This is the removable front of a benchtop water purifier. Users take it off by hand, without tools, to change cartridges, and 10 to 20 N per hand should release it.

Datum: mid-width, the housing's front face (y 0, forward minus), bench z 0. The housing is 229 mm wide there and its wall is 3 mm thick. Below about z 100 its sides step out by 3 mm. It has openings 4.5 wide and 17 high at z 295, with outer edges at x ±109.7. Rails 12 mm high stick out 28 mm at x ±102, z 50. Guides at z 272 and 318 stick out 18 mm and back the cover's side walls from inside, with 0.2 mm of play.

Behind you stand two cartridges, 80 mm across, at x ±48, y −44.5. Their tray reaches y −88, up to z 53. A lamp's plug, 18 mm across, reaches y −51 at x 82, z 338. The chassis floor reaches y −80 at z 12 to 14, and its front feet, 20 mm across, stand at x ±74, y −50. A 6 × 3 mm magnet, stuck on near x −104, z 41, works a switch in the housing. A badge, 45 × 21 × 1 mm, is glued on in front at x 55, z 42.

An outlet swings past in front. Below z 350, keep within 150 mm of its upright axis at x 0, y +23. Its arm sweeps overhead, with its underside at z 398 at 43 mm from the axis and z 370 at 120 mm. The part is wiped often; 2,000 a year.

The cover has to latch, release and spring back many times, so the latches are part of the moulding and the material is polycarbonate, which stands repeated bending. Walls are 3 mm, but each pad and the field round it are thinned from inside to a little over 2 mm, and the ring of its finger dish leaves 1.3 mm. At its deepest it reaches about 100 mm forward, past the cartridges' front at 84.5 and their tray's at 88, and its rounded lobes stay within about 140 mm of the outlet's pivot axis.

Slots 2 mm wide free a pad in each side. It bends about a root 33 mm from the seam. Its two hooks sit 1.2 mm behind the edge of the housing's opening. Pressing the pad by 2.6° moves them about 1.6 mm, which clears the edge, and the opening's far side stops the pad soon after. Ramps on the hooks let the cover snap home. The release force is still to be tested.

Pairs of ledges inside ride above and below the housing's rails with about 0.25 mm of play. The lower left one gives the magnet its face. Each pad needs a slide in the mould.

CAD program (CadQuery, mm):

```python
"""Cover."""

import math
import cadquery as cq

Y = cq.Vector(0, 1, 0)
Z = cq.Vector(0, 0, 1)
SIDES, CORNERS = (-1, 1), ((-1, -1), (1, -1), (1, 1), (-1, 1))
WALL = 3
SEAM = 0.3
HALF = (114.5, 115.75, 117)
SILL = (6.5, 5.25, 4)
STEP = 3
SHOULDER_R = 44
BELLY_Z = 245
BELLY = 9600
RAIL_X = 102
RAIL_Z = 50
RAIL_H = 12
FRONT, GROOVE = (95, 98.5, 91), (15, 17, 23)  # depth and the groove's half width at the foot, the middle and the brow
BROW_Z = 342
DOME = [(0, 91, 338, 25), (22, 81, 352, 45), (45, 63, 365, 57), (67, 42, 375.5, 68), (86, 22, 381.5, 76)]  # shoulder angle, depth, height and lean of the front
RIDGE = [(4, 35.5, 393, 12), (-34, 31, 382, 27), (-72, 24, 351, 45)]  # the crown runs out: y, half width, height, slope
PAD_Y, PAD_Z, PAD_D, PAD_NECK, PAD_ROOT, PAD_SLOT = -14, 295, 21.5, 18.5, -33, 2
LEDGE_X = 109.7
BARB = 1.2
BADGE = (45, 21, 1)
BADGE_AT = cq.Plane((55, -96.6, 42), (1, 0.14, 0), (0.14, -1, 0))
FLOOR_Z = 12
NOSE_Y = -80


def slope(degrees):
    return math.tan(math.radians(degrees))


def spun(*outline):
    """An outline of (r, z), turned about z."""
    return cq.Workplane("XZ").polyline(outline).close().revolve(360, (0, 0, 0), (0, 1, 0)).val()


def block(x, y, z):
    return cq.Workplane(origin=(x[0], y[0], z[0])).box(x[1] - x[0], y[1] - y[0], z[1] - z[0], centered=False).val()


def between(*outlines):
    """The body with straight sides through polygons."""
    return cq.Solid.makeLoft([cq.Wire.makePolygon(points, close=True) for points in outlines], True)


def rib(at, way, thick, wide, long):
    """A flat rib or tab with draft; it is thick along the first axis of its plane."""
    plane = cq.Plane(at, *way)
    return between(*([plane.toWorldCoords((s * (thick / 2 - h * slope(0.8)), t * (wide / 2 - h * slope(0.8)), h))
                      for s, t in CORNERS] for h in (0, long)))


def flank(half, z):
    """The sides bow out a little."""
    return half - (z - BELLY_Z) ** 2 / BELLY


def lobes(half, depth, rim_z, front_z, groove, sunk):
    """The cover's outline from above: two lobes and the groove between them."""
    at = lambda x, y: cq.Vector(x, y, rim_z - (front_z - rim_z) * y / depth)
    lip, floor = at(groove + 2, 2 - depth), at(groove, 2 + 0.6 * sunk - depth)
    lobe = cq.Edge.makeSpline([at(half + 0.5, 4), at(0.905 * half, -0.62 * depth), at(0.72 * half, -0.92 * depth), at(0.46 * half, -depth), lip],
                              tangents=[at(-0.12, -1) - at(0, 0), at(-1, 0.13) - at(0, 0)], parameters=[0, 0.45, 0.68, 0.84, 1])
    edges = [lobe, cq.Edge.makeLine(lip, floor)]
    middle = cq.Edge.makeThreePointArc(floor, at(0, 2 + sunk - depth), at(-groove, floor.y))
    return cq.Wire.assembleEdges([cq.Edge.makeLine(at(-half - 0.5, 4), at(half + 0.5, 4)), *edges, middle, *(e.mirror("YZ") for e in edges)])


def cover_walls(inset, brow):
    half = HALF[0] - inset
    foot, middle = SILL[0] + max(inset, -1), (SILL[0] + BROW_Z) / 2
    return cq.Solid.makeLoft([*(lobes(flank(half, z), FRONT[k] - inset, z, z + 1.2, GROOVE[k] + inset / 2, 7) for k, z in enumerate((foot, middle))), brow])


def cover_body(inset=0):
    """All that lies inside the cover's skin, or inset from it."""
    r, rows = SHOULDER_R - inset, []
    for k, (turn, depth, z, lean) in enumerate(DOME):
        turn, lean = math.radians(turn), math.radians(lean)
        rows.append(lobes(flank(HALF[0], BROW_Z) - inset - r * (1 - math.cos(turn)), depth - inset * math.cos(lean),
                          BROW_Z + (r - 0.6) * math.sin(turn), z - inset * math.sin(lean), GROOVE[2] + inset / 2, 5 - k))
    ridge = []
    for y, half, z, lean in RIDGE:
        z, half = z - inset / math.cos(math.radians(lean)), half - inset / 3
        ridge.append(cq.Wire.assembleEdges([
            cq.Edge.makeThreePointArc(cq.Vector(-half, y, z - 1), cq.Vector(0, y, z), cq.Vector(half, y, z - 1)),
            *cq.Wire.makePolygon([(half, y, z - 1), (half + 15, y, z - 12), (-half - 15, y, z - 12), (-half, y, z - 1)]).Edges()]))
    ends = []  # the housing's step runs on to the foot
    for x, grown in ((95, 18), (125, -12)):
        g = grown - inset / 2
        ends.append(cq.Workplane("YZ", origin=(x, 0, 0)).moveTo(20, 124 + g)
                    .threePointArc((-22 - g, 55), (-16 - g, -10)).lineTo(20, -10).close().val())
    step = cq.Solid.makeLoft([lobes(flank(HALF[0] + STEP - 0.2 - inset, z), FRONT[0] + STEP, z, z + 1.2, GROOVE[0], 4)
                              for z in (SILL[0] + inset + 0.3, 70, 135)])
    cheek = cq.Solid.makeLoft(ends).intersect(step).clean()
    body = cover_walls(inset, rows[0]).fuse(cq.Solid.makeLoft(rows), cq.Solid.makeLoft(ridge), cheek, cheek.mirror("YZ")).clean()
    badge = cq.Workplane(BADGE_AT).placeSketch(*(
        cq.Sketch().rect(BADGE[0] + 3 - 2 * inset + 2 * g, BADGE[1] + 3 - 2 * inset + 2 * g).vertices().fillet(6 - inset + g)
        .moved(cq.Location((0, 0, -inset - deep)))
        for deep, g in ((0, 0), (8, 8 * slope(12))))).loft()
    return body.fuse(badge.val()).clean()


def pad_slots():
    """What frees the right release pad; it is cut from the side."""
    def pad(grown):
        side = cq.Workplane("YZ", origin=(LEDGE_X - 7, 0, 0))
        disc = side.pushPoints([(PAD_Y, PAD_Z)]).circle(PAD_D / 2 + grown).extrude(20)
        neck = side.pushPoints([(PAD_ROOT + 45 / 2, PAD_Z)]).rect(45, PAD_NECK + 2 * grown).extrude(20)
        return disc.union(neck)

    ends = (cq.Workplane("YZ", origin=(LEDGE_X - 7, 0, 0))
            .pushPoints([(PAD_ROOT, PAD_Z + s * (PAD_NECK / 2 + 2.2)) for s in SIDES]).circle(2).extrude(20))
    return pad(PAD_SLOT).cut(pad(0)).union(ends).val()


def floor_gap():
    return (cq.Workplane().polyline([(-97, 10), (-90, NOSE_Y + 3), (90, NOSE_Y + 3), (97, 10)]).close()
            .extrude(FLOOR_Z).edges("|Z").edges("<Y").fillet(40).val())


def make_cover():
    hook = [(107.2, PAD_ROOT - 3.5), (107.65, 9.5), (108.4, 9.5), (LEDGE_X + BARB, 4.3), (LEDGE_X + BARB, WALL + 0.3),
            (LEDGE_X - 0.3, WALL + 0.3), (LEDGE_X - 0.3, -SEAM), (112.6, -SEAM), (107.9, PAD_ROOT - 3.5)]
    hooks = [between(*([(x, y, PAD_Z + z + t * (1.7 - y * slope(0.6))) for x, y in hook] for t in SIDES)) for z in (-5.5, 5.5)]
    dish_at = cq.Plane((flank(HALF[0], PAD_Z) - 1.7, PAD_Y, PAD_Z), normal=(1, -0.125, 0))
    dish = spun((0, -0.5), (6.4, -0.5), (7.2, -1), (7.8, -1), (8.8, 0), (9, 2), (0, 2)).moved(dish_at.location)
    thinned = between(*([(x, y, PAD_Z + t * (16 + y * slope(1))) for x, y in ((100, PAD_ROOT - 3), (107.35, PAD_ROOT - 3), (112.05, 0), (100, 0))] for t in SIDES))  # the pad's field, from inside
    ledges = [rib((s * (RAIL_X + 8.6), -50, RAIL_Z + t * (RAIL_H / 2 + 1.05)), (Z, Y), 3, 22, 56) for s, t in CORNERS]  # they ride on the housing's rails
    cover = cover_body().cut(cover_body(WALL).cut(*ledges), floor_gap(), block((-150, 150), (-SEAM, 50), (0, 450))).clean()
    for tool in (pad_slots(), dish, thinned):
        cover = cover.cut(tool, tool.mirror("YZ")).clean()
    cover = cover.fuse(*hooks, *(h.mirror("YZ") for h in hooks)).clean()
    return cq.Workplane(obj=cover)


result = make_cover()
```
